- Holds round work of 4 to 30 mm on a grinding spindle, centred or off centre. Heights are from the spindle's axis at mid travel; the block slides 12.5 mm up and down.
- Guideway: 40 mm wide, 6.5 mm deep, with sharp corners.
- Nut behind it: M8 thread 24 mm below the axis, from 0.5 to 12.5 mm behind the sole. Two 5 mm dowels, 8 mm each side and 13 mm below, stand out 10 mm and pass on a side push of 2.5 kN.
- M8 x 40 screw with a disc spring 16 mm across, 1 mm high; nothing may stand out in front.
- Clamp: a ring of 48 mm bore with two hooks, 34 mm apart and 4.6 mm thick. Its screw reaches from 3.5 to 34.5 mm above the hooks' upper faces and pulls up to 6 kN.
- Grinding force 100 N. Grit. 300 a year.

A 90 degree V puts the work's centre 0.707 diameters above its apex: 2.8 mm for the smallest work, 21.2 mm for the largest. With the apex 9 mm below the axis at mid travel, the slide centres them all. A 2 mm relief at the root still lets 4 mm work touch both flanks.

The tops of the work lie between 4.8 and 36.2 mm above the apex, a span of 31.4 mm. The clamp's screw covers 31 mm, so one pair of hook grooves can't do it. There are two pairs, 13 mm apart, each 5 mm wide and 3.5 mm deep. The top corners are chamfered to clear the ring in the lower pair.

The block is O1 tool steel, milled, hardened and ground, then lapped to 0.005 mm in its guideway. It is 40 mm long. The lock screw's seat is 13 mm deep, which hides the head and puts 11.5 mm of thread in the nut. The dowels fit in 5.03 mm seats.

The model, in build123d:

```python
"""V-block. y is counted up from the apex of the V, 9 mm below the spindle's axis at mid travel, and z from the front face back to the sole."""

from build123d import *

M2 = 2
M3 = 3
M4 = 4
M5 = 5
M8 = 8
CLEAR = {M2: 2.4, M3: 3.4, M4: 4.5, M5: 5.5, M8: 9}  # ISO 273 medium
PLAY = 0.03
LAPPED = 0.005
EDGE = 0.5
WAY_W = 40
V_L, V_TOP, V_BOTTOM = 40, 18, -26
RELIEF_W, RELIEF = 2, 1.5  # root of the 90 degree V, for work of 4 to 30
FLANK_GROOVES, FLANK_W, FLANK_DEPTH = (2, -11), 5, 3.5
LOCK_Y, LOCK_CBORE_D, LOCK_CBORE = -15, 16.5, 13
PEGS = [(-8, -4), (8, -4)]
PEG_D = 5
PEG_SEAT = 12
BELOW = (Align.CENTER, Align.MAX)

with BuildPart() as block:
    with BuildSketch() as section:
        with Locations((0, V_TOP)):
            Rectangle(WAY_W - LAPPED, V_TOP - V_BOTTOM, align=BELOW)  # lapped to its guideway
        chamfer(section.vertices().group_by(Axis.Y)[-1], EDGE)  # clears the ring in the lower grooves
        Polygon((0, 0), (V_TOP, V_TOP), (-V_TOP, V_TOP), align=None, mode=Mode.SUBTRACT)
        Rectangle(RELIEF_W, 2 * RELIEF, mode=Mode.SUBTRACT)
        with Locations(*[(side * WAY_W / 2, y) for side in (-1, 1) for y in FLANK_GROOVES]):
            Rectangle(2 * FLANK_DEPTH, FLANK_W, mode=Mode.SUBTRACT)
    extrude(amount=V_L)
    seat_edges = block.edges().filter_by(Axis.Y).group_by(Axis.Z)[-1].group_by(Axis.X)
    chamfer(seat_edges[0] + seat_edges[-1], EDGE)  # clears the guideway's corners
    with Locations(Pos(0, LOCK_Y) * Rot(180, 0, 0)):
        CounterBoreHole(CLEAR[M8] / 2, LOCK_CBORE_D / 2, LOCK_CBORE)
    with Locations(*[Pos(x, y) * Rot(180, 0, 0) for x, y in PEGS]):
        CounterBoreHole((PEG_D + PLAY) / 2, CLEAR[M5] / 2, V_L - PEG_SEAT)

result = block.part
```
